A mecanum toy wheel should roll as smoothly as a plain one on a hard floor, and grip it. Your part is the soft body of its rollers: eight to a wheel, 3.2 million a year.

Datum: the roller's middle, on its own axis. That axis lies 23.7 mm from the axle, 50 degrees to it, and the wheel must measure 60 mm over the rollers all the way round. The next roller is 45 degrees further on. The two axes come closest 7 mm from each roller's middle, where they are 12.2 mm apart, and the rollers must not touch.

The part sits on a hard polypropylene core, 5.6 mm thick in the middle, 5 at the ends and 29.4 long. The core's ends rub on fixed lugs 14.9 mm from the middle; the soft part must not. One roller may carry 25 N.

Grip calls for a soft material, and 3.2 million a year for one that needs no curing or gluing. TPE moulded straight over the polypropylene core does both.

The barrel shape comes from the wheel. In the middle the radius is 30 - 23.7 = 6.3 mm. Toward the ends the axis moves away from the axle, so the radius falls to 4.05 mm there. An arc joins the three points.

At 28.6 mm long, with its ends rounded by 0.7, the roller is still within 0.1 mm of the 60 mm circle where the next one takes over. Where two rollers pass, each is 11.5 mm thick, which leaves about 0.6 mm between them.

The core stands 0.4 mm out at each end and takes the rubbing. The soft wall is 3.5 mm in the middle and still about 1.7 where the rounded ends begin.

CAD program (CadQuery, mm):

```python
"""Roller tread. Its barrel keeps the wheel's outline round."""

import cadquery as cq

ROLLER_R = 6.3
TREAD_END_R = 4.05
TREAD_L = 28.6
CORE_L = 29.4
CORE_END_D = 5
CORE_D = 5.6


def core_section():
    return (
        cq.Workplane("XZ")
        .polyline([
            (0, -CORE_L / 2),
            (CORE_END_D / 2, -CORE_L / 2),
            (CORE_D / 2, 0),
            (CORE_END_D / 2, CORE_L / 2),
            (0, CORE_L / 2),
        ])
        .close()
    )


top, bottom = (TREAD_END_R, TREAD_L / 2), (TREAD_END_R, -TREAD_L / 2)
section = (
    cq.Sketch()
    .arc(bottom, (ROLLER_R, 0), top)
    .segment(top, (0, top[1]))
    .segment((0, top[1]), (0, bottom[1]))
    .segment((0, bottom[1]), bottom)
    .assemble()
    .vertices(">X")
    .fillet(0.7)
    .reset()
)
tread = (
    cq.Workplane("XZ")
    .placeSketch(section)
    .revolve(360, (0, 0, 0), (0, 1, 0))
    .cut(core_section().revolve(360, (0, 0, 0), (0, 1, 0)))
)

result = tread
```
